The upper conveyor bay of a warehouse vehicle needs a cover over its top and both sides, open toward the loading side. Heights are from the roller axes and depths from the loading face. Totes are 275 mm wide and 280 mm high and stand on rollers whose tops are at 19 mm. The cover passes down through a roof opening 348 mm wide, which ends at a depth of 546.5 mm. Below, it fits between two upright flanges with faces 344 mm apart. They have M4 nuts at a height of 60 mm, at depths of 159 and 319 mm. Side guides under it end at 41 mm. A separate back panel, its outer face at 545 mm and its upper edge rounded to R20, is welded in. Mechanics take the cover off often, by hand. 100 a year.

It carries nothing but itself and gets lifted off by hand, so 1.2 mm DC01 will do; the sheet weighs about 4.4 kg. I laser-cut one blank and roll its two upper corners to R20, which matches the back panel's edge and stiffens the long top.

The outside is 342 mm wide, which leaves 3 mm on each side in the roof and 1 mm on each side between the flanges. At 344 mm it would have no play at all there: with paint on, or bent half a millimetre too wide, the cover would jam. The screws draw the thin sides out to the flanges. The back panel sits between the sides, so I ask its designer to make it 2 mm narrower too, 339.6 mm. The top is at 316 mm. A tote reaches 299, so it passes with almost 16 mm to spare. The lower edges end at 42 mm, just clear of the guides. Four 4.5 mm holes meet the nuts, and the screws go in from inside the bay.

At the back, the middle 302 mm of the top is cut 19 mm short to make room for the back panel's rounded edge. The two corners are trimmed to a mitre, so that both roundings meet along one weld.

The model, in CadQuery:

```python
"""Hood. x = 0 is the middle of the bay, y = 0 lies 280 mm behind the loading face, and z = 0 is on the roller axes."""

from math import cos, radians, sin
import cadquery as cq

CLEAR = {3: 3.4, 4: 4.5, 5: 5.5, 6: 6.6, 8: 9, 10: 11}
SKIN_T = 1.2
CAB_W = 560
BAY_R = 20
HOOD_W = 342  # 1 mm clear of each flange
HOOD_H = 274
HOOD_BACK = 265
GUIDE_Z = 21
GUIDE_T = 20
ANGLE_Y = -41
LINER_SCREWS = (-80, 80)
LINER_SCREW_Z = 60
UP = (0, 0, 1)
FAR = (0, 1, 0)


def block(x, y, z):
    """A box between two x, two y and two z."""
    return (
        cq.Workplane("XY")
        .box(abs(x[1] - x[0]), abs(y[1] - y[0]), abs(z[1] - z[0]))
        .translate((sum(x) / 2, sum(y) / 2, sum(z) / 2))
    )


def corner_relief(centre, bend_axis, flange):
    """What is trimmed from the end of a bend where two bends meet in a mitre; its edge stands square to the sheet."""
    inside, sections = BAY_R - SKIN_T, []
    axis = cq.Vector(*bend_axis)
    for angle in range(0, 91, 15):
        out = cq.Vector(*UP) * cos(radians(angle)) + cq.Vector(*flange) * sin(radians(angle))
        start = cq.Vector(*centre) + axis * (inside * sin(radians(angle)) - 0.2)
        corners = ((inside - 2, 0), (BAY_R + 2, 0), (BAY_R + 2, 30), (inside - 2, 30))
        sections.append(cq.Wire.makePolygon([start + out * r + axis * a for r, a in corners], close=True))
    return cq.Workplane(obj=cq.Solid.makeLoft(sections))


HOOD_HALF, HOOD_FOOT = HOOD_W / 2, GUIDE_Z + GUIDE_T + 1
HOOD_TOP = HOOD_FOOT + HOOD_H


def mitre(s, top):
    return s * (HOOD_HALF - BAY_R), HOOD_BACK - BAY_R, top - BAY_R


front = -CAB_W / 2
top = HOOD_TOP

half, foot = HOOD_HALF, HOOD_FOOT
part = (
    cq.Workplane("XZ", origin=(0, front, 0))
    .moveTo(half, foot)
    .lineTo(half, top - BAY_R)
    .tangentArcPoint((half - BAY_R, top), relative=False)
    .lineTo(BAY_R - half, top)
    .tangentArcPoint((-half, top - BAY_R), relative=False)
    .lineTo(-half, foot)
    .lineTo(SKIN_T - half, foot)
    .lineTo(SKIN_T - half, top - BAY_R)
    .tangentArcPoint((BAY_R - half, top - SKIN_T), relative=False)
    .lineTo(half - BAY_R, top - SKIN_T)
    .tangentArcPoint((half - SKIN_T, top - BAY_R), relative=False)
    .lineTo(half - SKIN_T, foot)
    .close()
    .extrude(-(HOOD_BACK - SKIN_T - front))
)
for s in (-1, 1):
    part = part.cut(corner_relief(mitre(s, top), FAR, (s, 0, 0)))
part = part.cut(block((BAY_R - half, half - BAY_R), (HOOD_BACK - BAY_R, HOOD_BACK), (foot, top + 1)))

screw_holes = (
    cq.Workplane("YZ")
    .pushPoints([(ANGLE_Y + y, LINER_SCREW_Z) for y in LINER_SCREWS])
    .circle(CLEAR[4] / 2)
    .extrude(HOOD_W, both=True)
)

result = part.cut(screw_holes)
```
